A wrist motor lies in an open bay in the side of a robot's forearm, and this cover shuts the bay against metal powder and comes off for service; 60 a year. Lengths count from the bay's rear wall and heights from the flat seam: the front wall is at 250 mm, the rear wall shows the forearm's outline, 113 mm wide at the seam and rising to a rounded crest at 29 mm, which the cover should continue; the front wall is squarer, 101 mm wide at the seam and 98 mm above it, with a nearly flat top at 28 to 29 mm; and M4 threads in the seam lie at 87 and 227 mm, 47 mm either side of the middle. The motor, 55 mm across flats with broad bevelled corners, has its axis 8 mm below the seam, and reaches from 162 mm out through the front wall.

The cover has to continue a rounded body and still clear a motor that rises 19.5 mm over the seam. That asks for a curved shell, and at 60 a year a sand casting in A356 gives it from one pattern and core. Folded sheet couldn't follow the crest.

The wall is 4.5 mm, which pours soundly at this size. It leaves 5 mm over the motor's flat and about 2.5 mm at its corners.

The rear end has its own wall. The front end is open, because the motor runs on through it, and faces the forearm's front wall. Both ends lean in slightly for draft and stand 0.7 mm off the bay's walls at the seam, so the cover lifts straight out.

The front end has to be shut against powder too. With the plain 4.5 mm shell, the forearm's front wall would stop as much as 1.6 mm short of the cover's inner face over the lowest 6 mm on each side, and sealant would have nothing behind it there. So the cover has a lip inside each side of this end, 5 mm thick at the seam and running out into the shell 9 mm above it, which laps the wall by at least 2 mm. The gap that remains grows from 0.7 mm at the seam to 1.5 mm at the crest, and a bead of silicone sealant fills it all round the front end each time the cover is fitted. The bead is laid from outside once the screws are tight, because the cover would wipe it off on its way down, and it is cut with a knife before the cover comes off.

It is cast rim down, and the rim is then faced flat for sealing. Four bosses carry the M4 screws, counterbored so that the heads sit 7 mm above the seam, below the outer surface.

The part in FreeCAD (millimetres):

```python
"""Side cover. x runs along the forearm, with the bay's rear wall at x = 298; the seam lies at y = -78, and the cover rises from it toward -y."""

import math
import FreeCAD as App
import Part
from FreeCAD import Vector

CLEARANCE = 4.5  # ISO 273, medium
COUNTERBORE = 8
STOCK = 3  # left on cast faces that are machined
FOREARM_SEAM = -78
FOREARM_OUTER = -107
SIDE_COVER_X = (298, 548)


def across(axis, h, p):
    """A point on the plane across the x or y axis at h. Its two coordinates are the other two, in the order x, y, z."""
    return Vector(h, p[0], p[1]) if axis == "x" else Vector(p[0], h, p[1])


def polar(r, angle, centre=(0, 0)):
    return centre[0] + r * math.cos(math.radians(angle)), centre[1] + r * math.sin(math.radians(angle))


def corners(length, width, centre=(0, 0)):
    return [(centre[0] + i * length / 2, centre[1] + j * width / 2) for i, j in ((1, -1), (1, 1), (-1, 1), (-1, -1))]


def panel(u0, u1, v0, v1, r):
    """The four corner circles of a rounded rectangle."""
    return [(u1 - r, v0 + r, r), (u1 - r, v1 - r, r), (u0 + r, v1 - r, r), (u0 + r, v0 + r, r)]


def inset(circles, by):
    return [(u, v, r - by) for u, v, r in circles]


def belt(axis, h, circles):
    """The outline of a belt laid round circles (u, v, radius), given anticlockwise."""
    pairs = list(zip(circles, circles[1:] + circles[:1]))
    normals = [math.degrees(math.atan2(b[1] - a[1], b[0] - a[0]) - math.acos((a[2] - b[2]) / math.dist(a[:2], b[:2]))) for a, b in pairs]
    edges = []
    for i, (a, b) in enumerate(pairs):
        start, sweep = normals[i - 1], (normals[i] - normals[i - 1]) % 360
        arc = [across(axis, h, polar(a[2], start + sweep * f, a)) for f in (0, 0.5, 1)]
        edges.append(Part.Arc(*arc).toShape())
        edges.append(Part.LineSegment(arc[-1], across(axis, h, polar(b[2], normals[i], b))).toShape())
    return Part.Wire(edges)


def forearm_section(side=-96, high=57, ridge=FOREARM_OUTER, round_side=50):
    return [(0, 0, round_side), (side + 22, high - 22, 22), (ridge + 31, 0, 31), (side + 22, 22 - high, 22)]


SIDE_COVER_SCREWS = corners(140, 94, (455, 0))
GRIP = 7


def side_cover_blank():
    (start, end), back = SIDE_COVER_X, FOREARM_SEAM + STOCK
    blank = Part.Face(belt("x", start, forearm_section())).extrude(Vector(end - start, 0, 0))
    points = [(start + 0.6, back), (start + 1.6, -110), (end - 1.6, -110), (end - 0.6, back)]
    side = Part.makePolygon([Vector(x, y, -70) for x, y in points + points[:1]])
    return blank.common(Part.Face(side).extrude(Vector(0, 0, 140)))


def side_cover_core():
    (start, end), back = SIDE_COVER_X, FOREARM_SEAM + STOCK
    core = Part.Face(belt("x", start + 6, inset(forearm_section(), 4.5))).extrude(Vector(end - start - 6, 0, 0))
    low, high = back + 1, -110
    spread = (low - high) * math.tan(math.radians(3))
    bosses = [Part.makeCone(8.5, 8.5 + spread, low - high, Vector(x, low, z * 1.04), Vector(0, -1, 0)) for x, z in SIDE_COVER_SCREWS]
    lips = []  # lips that lap the front wall; sealant fills the gap between
    for s in (-1, 1):
        circles = panel(end - 6, end + 6, s * 54 - 7, s * 54 + 7, 2)
        lips.append(Part.makeLoft([belt("y", low, circles), belt("y", high, inset(circles, -spread))], True, True))
    for tool in bosses + lips:
        core = core.cut(tool)
    return core


def make_side_cover():
    cover = side_cover_blank().cut(side_cover_core())
    cover = cover.cut(Part.makeBox(400, -FOREARM_SEAM, 160, Vector(200, FOREARM_SEAM, -80)))
    # Clearance holes through the grip, and counterbores over it
    for x, z in SIDE_COVER_SCREWS:
        cover = cover.cut(Part.makeCylinder(CLEARANCE / 2, GRIP + 1, Vector(x, FOREARM_SEAM, z), Vector(0, -1, 0)))
        cover = cover.cut(Part.makeCylinder(COUNTERBORE / 2, 30, Vector(x, FOREARM_SEAM - GRIP, z), Vector(0, -1, 0)))
    return cover.removeSplitter()


result = make_side_cover()
Part.show(result)
```
